A side brush 420 mm across sweeps litter toward the middle of a cleaning robot, and this part joins it to its gearmotor. Take the top face of the brush's plate as zero. The motor's 16 mm shaft comes down from a shoulder at 29 mm and is 28 long, with a 5 x 5 x 20 key and an M6 thread in its end for a screw with a 22 mm washer. The brush has three M6 inserts on a 120 mm circle and a central recess 40 across that clears the washer. The motor's bracket begins at 35 mm. Torque is 5 N m, with peaks of 12.5 when the brush catches. Water and grit splash everything. We need 400 a year.

The part is round, carries little and gets wet, so I turn it from aluminium 6061-T6, broach the keyway, drill the holes in a jig and powder coat it. The bore, the keyway and a 24 mm circle on both end faces, 1 mm clear of the washer all round, are masked: a coat of 0.06 to 0.1 mm a side would keep the shaft out, and between shoulder and washer it would creep and let the end screw loosen.

A flange 150 mm across and 6 thick lies on the brush. Its three 6.6 mm holes on the 120 circle keep 11.7 mm of metal to the rim. A boss 40 across rises to 29 mm, where it meets the shaft's shoulder. The shaft ends 1 mm short of the lower face, so the end screw's washer clamps the hub and not the shaft.

At 12.5 N m the key pushes with 12.5 / 0.008 = 1,560 N. It bears on 15 by 2 mm of the hub, which makes 52 MPa, well within the alloy. The boss keeps 9.7 mm outside the keyway. A 3 mm radius joins boss and flange, where knocks on the brush bend the part.

CAD program (CadQuery, mm):

```python
"""Brush hub. Carries a side brush under z = 0."""

import cadquery as cq

CLEAR = {3: 3.4, 4: 4.5, 5: 5.5, 6: 6.6, 8: 9, 10: 11}  # clearance holes, ISO 273 medium
HUB_D, HUB_T, HUB_H, HUB_PCD = 150, 6, 29, 120
SHAFT_D = 16
ROLLER_KEY = (5, 5, 20)  # DIN 6885 A


def key_depth(key):
    return {5: 3, 8: 4}[key[0]]  # DIN 6885


r = SHAFT_D / 2
hub = (
    cq.Workplane("XZ")
    .moveTo(r, 0)
    .lineTo(HUB_D / 2, 0)
    .lineTo(HUB_D / 2, HUB_T - 1)
    .lineTo(HUB_D / 2 - 1, HUB_T)
    .lineTo(20 + 3, HUB_T)
    .tangentArcPoint((20, HUB_T + 3), relative=False)
    .lineTo(20, HUB_H)
    .lineTo(r + 0.5, HUB_H)
    .lineTo(r, HUB_H - 0.5)
    .close()
    .revolve(360, (0, 0, 0), (0, 1, 0))
)

# The hub's groove for that key, on the +x side.
keyway_x = r - key_depth(ROLLER_KEY) + ROLLER_KEY[1] + 0.3
keyway = (
    cq.Workplane("XY")
    .center(keyway_x / 2, 0)
    .rect(keyway_x, ROLLER_KEY[0])
    .extrude(HUB_H)
)

hub_holes = (
    cq.Workplane("XY")
    .polarArray(HUB_PCD / 2, 60, 360, 3)
    .circle(CLEAR[6] / 2)
    .extrude(HUB_H)
)

result = hub.cut(keyway).cut(hub_holes)
```
